This shaft end joins a hose reel's drum to its gearbox on a survey boat. All distances run outward from the drum flange's outer face. The flange is 2.5 mm thick with a 30 mm centre hole and four M6 nuts on a 66 mm circle. A ball bearing, 25 mm bore and 18 mm wide, sits from 21 to 39 mm. The gearbox's hollow shaft begins at 75.5 mm, is 78 mm long with an 18 mm bore, and is driven by a 6 mm wide key. The gearbox hangs on this shaft and must be kept from sliding off. Torque reaches 40 N m in either direction before a limiter slips; hose and drum load the bearing with about 350 N. It gets wet, often with salt water. Fifty a year.

Everything here sits on one axis, so it is one turned piece, in 316 stainless for wet bearing and key seats.

A 29.8 mm pilot centres it in the drum. The 80 mm flange, 6 mm thick, takes four M6 screws: 40 N m at 33 mm radius is 300 N each.

Diameters fall toward the outer end, so bearing and gearbox slide on from there. The 30 mm neck gives the bearing its shoulder. The seat is 25.006 mm for a light press fit, and behind it the shaft drops to 24 mm. At 75.5 mm a shoulder stops the gearbox.

The last length is 17.98 mm across. Torsion there is 35 MPa, and perhaps twice that at the keyway, well below yield. The 50 mm key has round ends, so 44 mm of it bears 4.4 kN, on half its 6 mm height, at about 34 MPa.

The shaft ends 0.5 mm inside the gearbox's hollow shaft. An M6 screw and washer in its end therefore clamp the gearbox against the shoulder.

The part in CadQuery (millimetres):

```python
"""Drive stub."""

from math import radians, tan
import cadquery as cq

PITCH = {3: 0.5, 4: 0.7, 5: 0.8, 6: 1, 8: 1.25, 12: 1.75}  # ISO 261 coarse
CLEAR = {3: 3.4, 4: 4.5, 5: 5.5, 6: 6.6, 8: 9, 12: 12.5}  # ISO 273, but closer for M12


def tand(a): return tan(radians(a))


BEARER_Y = 220
FLANGE_T = 2.5
DRUM_W = 350
STUB_Y, STUB_FLANGE, STUB_T, STUB_PCD, STUB_NECK = DRUM_W / 2 + FLANGE_T, 80, 6, 66, 30
POST_T = 50
POST_WALL = 3
BLOCK_T = 43.5
BLOCK_Y = BEARER_Y + POST_T / 2 - POST_WALL - BLOCK_T
BEARING_BORE = 25
SEAT_AT = BLOCK_Y - STUB_Y
SEAT_END = 39
DRIVE_D = 18
GEAR_W = 78
KEY_W = 6
KEY_L = 50
KEY_DEPTH = 3.5
TORQUE_Y = BEARER_Y + POST_T / 2 + 4
TORQUE_T = 4
HUB_SHOULDER = TORQUE_Y + TORQUE_T - STUB_Y
DRIVE_END, KEY_AT = HUB_SHOULDER + GEAR_W - 0.5, HUB_SHOULDER + GEAR_W / 2


def tapped(top, size, depth):
    """A tapped hole; a blind one is drilled three pitches deeper than its thread."""
    step = PITCH[size]
    drill_r = round(size - step + 0.04, 1) / 2
    bottom = top - depth - 3 * step
    return turned([(0, top), (size / 2, top), (size / 2, top - depth), (drill_r, top - depth),
                   (drill_r, bottom), (0, bottom - drill_r / tand(59))])


def turned(profile):
    """A piece revolved about z from its (radius, z) outline."""
    return cq.Workplane("XZ").polyline(profile).close().revolve(360, (0, 0), (0, 1))


def stub_profile(end):
    """Pilot, flange, neck and bearing seat (25 k5), then that end."""
    pilot, flange, neck, seat = STUB_NECK / 2 - 0.1, STUB_FLANGE / 2, STUB_NECK / 2, BEARING_BORE / 2 + 0.003
    return [(0, -FLANGE_T), (pilot - 0.5, -FLANGE_T), (pilot, 0.5 - FLANGE_T), (pilot, 0), (flange, 0), (flange, STUB_T - 0.5), (flange - 0.5, STUB_T), (neck, STUB_T),
            (neck, SEAT_AT), (seat, SEAT_AT), (seat, SEAT_END - 0.5), (seat - 0.5, SEAT_END), *end]


DRIVE_STUB = stub_profile([(BEARING_BORE / 2 - 0.5, HUB_SHOULDER), (DRIVE_D / 2 - 0.01, HUB_SHOULDER), (DRIVE_D / 2 - 0.01, DRIVE_END - 1), (DRIVE_D / 2 - 1, DRIVE_END), (0, DRIVE_END)])
STUB_HOLES = cq.Workplane("XY").polarArray(STUB_PCD / 2, 45, 360, 4).circle(CLEAR[6] / 2).extrude(STUB_T + 1)
END_SCREW = tapped(DRIVE_END, 6, 16)

shaft = turned(DRIVE_STUB).cut(STUB_HOLES).cut(END_SCREW)
keyway = (
    cq.Workplane(cq.Plane(origin=(0, DRIVE_D / 2 - KEY_DEPTH, KEY_AT), xDir=(0, 0, 1), normal=(0, 1, 0)))
    .slot2D(KEY_L, KEY_W)
    .extrude(KEY_W)
)

result = shaft.cut(keyway)
```
